In the pan joint of a camera mast, a cable runs up through the motor's hollow shaft. A thin tube keeps it off the spinning metal. This part holds the tube's upper end and turns slowly with the motor's housing. One is needed a year.

Datum: the motor's axis and the resolver's rear face.

- Tube: 15 mm outside, 14 inside, hanging down through the shaft. It also turns an angle sensor at its lower end, so it must not slip.
- Shaft and 27 mm resolver rotor: flush with the rear face, spinning at 320 rpm.
- Three M3 screws on a 46 circle, at 60°, 180° and 300°, through resolver and brake.
- Motor leads at radius 22.5, 0°, in a soft sleeve 7.2 mm outside.
- A 13 mm cable comes up the tube. Its sheath ends inside, 2 mm above the datum, and its branches, 3 to 6 mm thick, fan out sideways.
- Room: 70 mm bore, 23 mm high; the cable needs most of the height.

The part centres a tube on an axis, so it is turned, from 6061. It is a disc of 58 by 8, low enough to leave 15 mm above it for the cable to spread.

The tube sits in a bore of 15.04, bonded over 5 mm above a lead-in chamfer of 0.5, which is ample for turning a small sensor. A lip of 14 mm bore closes the top 1.5 mm. It stops the tube at the right height and covers its thin, sharp end. The lip's mouth is rounded to 1 mm, because the cable's branches bend over it.

Underneath, a recess of 30 by 1 clears the spinning rotor and shaft. The screw holes are counterbored 3.5 deep to sink their heads away from the leads. A 7 mm hole grips the leads' sleeve.

The part in CadQuery (millimetres):

```python
"""Tube holder."""

import math
import cadquery as cq


def circle(count, pitch_d, start=0):
    """Points on a bolt circle."""
    return [polar(pitch_d / 2, start + 360 * k / count) for k in range(count)]


def polar(length, angle, origin=(0, 0)):
    return origin[0] + length * math.cos(math.radians(angle)), origin[1] + length * math.sin(math.radians(angle))


CLEARANCE = {2: 2.4, 2.5: 2.9, 3: 3.4, 4: 4.5, 5: 5.5, 6: 6.6, 8: 9, 10: 11}
COUNTERBORE = {3: 6.5, 4: 8, 5: 10, 6: 11, 8: 15}
BOND = 0.04
TUBE_D = 15
TUBE_BORE = 14
SLEEVE = (7, 5.4, 10)
HOLDER_D, HOLDER_T, HOLDER_MOUTH, HOLDER_BORED = 58, 8, 1.5, 3.5
BRAKE_BOLTS = circle(3, 46, 60)
LEAD_HOLE = circle(1, 45)


def make_tube_holder():
    """It lies on the resolver, and covers the spinning shaft's end; the mast cable fans out over its rounded mouth."""
    stop = HOLDER_T - HOLDER_MOUTH
    edge = 0.5  # lead-in chamfers
    rounding = 1
    outer, bore, socket = HOLDER_D / 2, TUBE_BORE / 2, (TUBE_D + BOND) / 2
    return (
        cq.Workplane("XZ")
        .moveTo(15, 0)
        .lineTo(outer - edge, 0)
        .lineTo(outer, edge)
        .lineTo(outer, HOLDER_T - edge)
        .lineTo(outer - edge, HOLDER_T)
        .lineTo(bore + rounding, HOLDER_T)
        .threePointArc(
            polar(rounding, 135, (bore + rounding, HOLDER_T - rounding)),
            (bore, HOLDER_T - rounding),
        )
        .lineTo(bore, stop)
        .lineTo(socket, stop)
        .lineTo(socket, 1 + edge)
        .lineTo(socket + edge, 1)
        .lineTo(15, 1)
        .close()
        .revolve(360, (0, 0), (0, 1))
        # screws, counterbored from the top
        .copyWorkplane(cq.Workplane("XY", origin=(0, 0, HOLDER_T)))
        .pushPoints(BRAKE_BOLTS)
        .cboreHole(CLEARANCE[3], COUNTERBORE[3], HOLDER_BORED)
        # the lead's sleeve
        .copyWorkplane(cq.Workplane("XY", origin=(0, 0, HOLDER_T)))
        .pushPoints(LEAD_HOLE)
        .hole(SLEEVE[0])
    )


result = make_tube_holder()
```
